Opposite its drive, a robot's elbow turns on a hollow journal that also lets six lines into the elbow housing. It bolts into that housing, in a recess 84 mm across and 4 mm deep, round a 60 mm hole. Eight M3 threads lie on a 76 mm circle, and an O-ring of 66.5 mm mean diameter sits in the recess floor. Outward from the housing's face, a 45 mm lip seal runs from 4.5 to 10.5 mm and a 45 mm ball bearing from 10.5 to 17.5 mm. The bearing must float. Inside the housing, a split grommet of 32 mm diameter and 10 mm thickness has to be held about 30 mm in, and it is pushed in from outside. Coolant reaches the seal. A crash may put some 9 kN on the bearing. Quantity: 400 yearly.

Seal track, bearing seat and cable passage are one turned piece of 42CrMo4, nickel-plated because coolant reaches its outer faces.

The journal is 44.97 mm in diameter, so the greased bearing slides on it with 0.03 mm of play. Its bore of 38 mm lets the grommet and lines pass. At 9 kN, 14 mm from the flange, bending is 126 Nm on a section of 4,380 mm³, or 29 MPa.

The flange is 4 mm thick and fills the recess with 0.02 mm of play, which centres the journal. It covers the O-ring, and its eight screw holes lie outside the ring. Pilot, seat and seal track are turned in one chucking to keep them concentric.

A snout of 44 mm diameter reaches 30 mm inward from the flange. At its end is a 32 mm seat with a 28 mm lip that stops the grommet.

The part in CadQuery (millimetres):

```python
"""Elbow stub. Its z runs outward from the snout's inner end at z = 0; the housing's face lies at z = 34."""

import cadquery as cq

LEAD_IN = 0.5
CLOSE_PLAY = 0.02  # comes off the spigot, since the drive and a support bearing share its axis
STUB_PLAY = 0.03  # a support bearing floats on its greased stub, and the reducer's bearing alone locates the link
M3_CLEAR = 3.4
BEARING_BORE = 45
STUB_BORE, FLANGE_D, FLANGE_T, STUB_L = 38, 84, 4, 21.5
PCD, COUNT = 76, 8
SNOUT_D, SNOUT_L = 44, 30  # stub 3 reaches into the elbow and holds the harness there in a grommet
LIP_D, LIP_T = 28, 2
GROMMET_D, GROMMET_L = 32, 10
BORE_LEAD_IN = 0.8

length = SNOUT_L + STUB_L
face_z = SNOUT_L + FLANGE_T
grommet_end = LIP_T + GROMMET_L + 1

snout_r = SNOUT_D / 2
flange_r = (FLANGE_D - CLOSE_PLAY) / 2
stub_r = (BEARING_BORE - STUB_PLAY) / 2
lip_r, grommet_r, bore_r = LIP_D / 2, GROMMET_D / 2, STUB_BORE / 2

# (radius, height) corners, each proud edge broken
outside = [
    (snout_r - LEAD_IN, 0),
    (snout_r, LEAD_IN),
    (snout_r, SNOUT_L),
    (flange_r - LEAD_IN, SNOUT_L),
    (flange_r, SNOUT_L + LEAD_IN),
    (flange_r, face_z - LEAD_IN),
    (flange_r - LEAD_IN, face_z),
    (stub_r, face_z),
    (stub_r, length - LEAD_IN),
    (stub_r - LEAD_IN, length),
]
bore = [
    (lip_r + BORE_LEAD_IN, 0),
    (lip_r, BORE_LEAD_IN),
    (lip_r, LIP_T - BORE_LEAD_IN),
    (lip_r + BORE_LEAD_IN, LIP_T),
    (grommet_r, LIP_T),
    (grommet_r, grommet_end - BORE_LEAD_IN),
    (grommet_r + BORE_LEAD_IN, grommet_end),
    (bore_r, grommet_end),
    (bore_r, length - BORE_LEAD_IN),
    (bore_r + BORE_LEAD_IN, length),
]

body = (
    cq.Workplane("XZ")
    .polyline(outside + bore[::-1])
    .close()
    .revolve(360, (0, 0, 0), (0, 1, 0))
)

screw_holes = (
    cq.Workplane("XY")
    .workplane(offset=SNOUT_L)
    .polarArray(PCD / 2, 0, 360, COUNT)
    .circle(M3_CLEAR / 2)
    .extrude(FLANGE_T + 0.5)
)

result = body.cut(screw_holes)
```
